A padded rest in front of each shin keeps an exoskeleton wearer's knee from giving way. You design the stiff layer inside the pad. Datum: straight below the middle of the knee's axis, at the pad's mid-height; y back, z up.

A flat bracket plate, 14 wide and 42 high, bears on the layer's front at y −90, centred on z 8. Two M4 screws pass through it at z −7 and 23, with their nuts on the plate's side. Towards the leg come 10 mm of foam and a shin about 100 mm across; nothing hard may stand out there. Leather covers the outside.

The knee's peak torque of 120 N m, about 100 mm above, presses the pad with 1,200 N. The pad is wiped daily. A hundred are needed a year.

The shell has to spread 1,200 N from a narrow plate over the whole shin. I cut it from 3 mm 5052 by laser and bend it, since this alloy bends without cracking, then drill, countersink and anodise it.

Five flats with bends of 28 mm outside radius make a trough 130 mm wide. The front flat is about 45 mm wide, so the plate bears fully. The shell is 108 mm high. With half the load on each wing, some 30 mm from the plate, the stress is 600 × 30 / (108 × 3² / 6) = 111 MPa, against a yield near 190.

The holes are countersunk from the leg's side. An M4 head is 2.5 mm deep and disappears in the 3 mm sheet, so the foam has no lump under it. Corners of 16 mm keep the shell from cutting through foam and leather.

The model, in OpenSCAD:

```openscad
// Shin shell.

$fn = 96;
eps = 0.01;

screw_d = 4;
screw_clear = 4.5;
SUNK = 2.24;  // ISO 10642: head over thread
COVER_T = 2;
SHELL_T = 3;
SHIN_FRONT = 92;
SHIN_Z = -106;
SHIN_H = 112;
SHIN_BAR_Z = -98;

// The cover's outer face: the direction and distance of each flat
SHIN_SIDES = [[190, 72], [228, 91], [270, SHIN_FRONT], [312, 91], [350, 72]];
SHIN_RADIUS = 30;
bend_steps = 16;

start = 23;
end = -23;
width = SHIN_H - 4;
corner = 16;

function polar(radius, angle) = radius * [cos(angle), sin(angle)];

// The point on a side, this far along it
function on_side(side, depth, along) =
    polar(side[1] - depth, side[0]) + polar(along, side[0] + 90);

// The centre of the bend between two sides
function bend_centre(a, b) =
    let (turn = b[0] - a[0], p = a[1] - SHIN_RADIUS, q = b[1] - SHIN_RADIUS)
    polar(p, a[0]) + polar((q - p * cos(turn)) / sin(turn), a[0] + 90);

// The line that lies depth under the cover's outer face
function layer(depth) = let (last = len(SHIN_SIDES) - 1) concat(
    [on_side(SHIN_SIDES[0], depth, start)],
    [for (i = [0 : last - 1], k = [0 : bend_steps])
        let (a = SHIN_SIDES[i], b = SHIN_SIDES[i + 1])
        bend_centre(a, b)
            + polar(SHIN_RADIUS - depth, a[0] + (b[0] - a[0]) * k / bend_steps)],
    [on_side(SHIN_SIDES[last], depth, end)]
);

module band_section() {
    outer = layer(COVER_T);
    inner = layer(COVER_T + SHELL_T);
    polygon(concat(outer, [for (i = [len(inner) - 1 : -1 : 0]) inner[i]]));
}

// Rounds the upper corner at the band's start
module corner_cut() {
    face = SHIN_SIDES[0][1] - COVER_T;
    rotate([0, 0, SHIN_SIDES[0][0]])
        translate([face - SHELL_T - 1, start, width / 2 - corner])
            difference() {
                translate([0, -1, 0])
                    cube([SHELL_T + 2, corner + 1, corner + 1]);
                translate([-1, corner, 0])
                    rotate([0, 90, 0])
                        cylinder(r = corner, h = SHELL_T + 4);
            }
}

// A countersunk hole, its head at z = 0
module screw_hole() {
    top = screw_d * SUNK;
    sink = (top - screw_d) / 2;
    translate([0, 0, -15])
        cylinder(d = screw_clear, h = 30);
    translate([0, 0, -sink])
        cylinder(r1 = screw_d / 2, r2 = top / 2 + eps, h = sink + eps);
}

difference() {
    translate([0, 0, -width / 2])
        linear_extrude(width)
            band_section();

    for (x = [0, 1], z = [0, 1])
        mirror([x, 0, 0])
            mirror([0, 0, z])
                corner_cut();

    for (z = [-15, 15])
        translate([0, COVER_T + SHELL_T - SHIN_FRONT, SHIN_BAR_Z - SHIN_Z + z])
            rotate([-90, 0, 0])
                screw_hole();
}
```
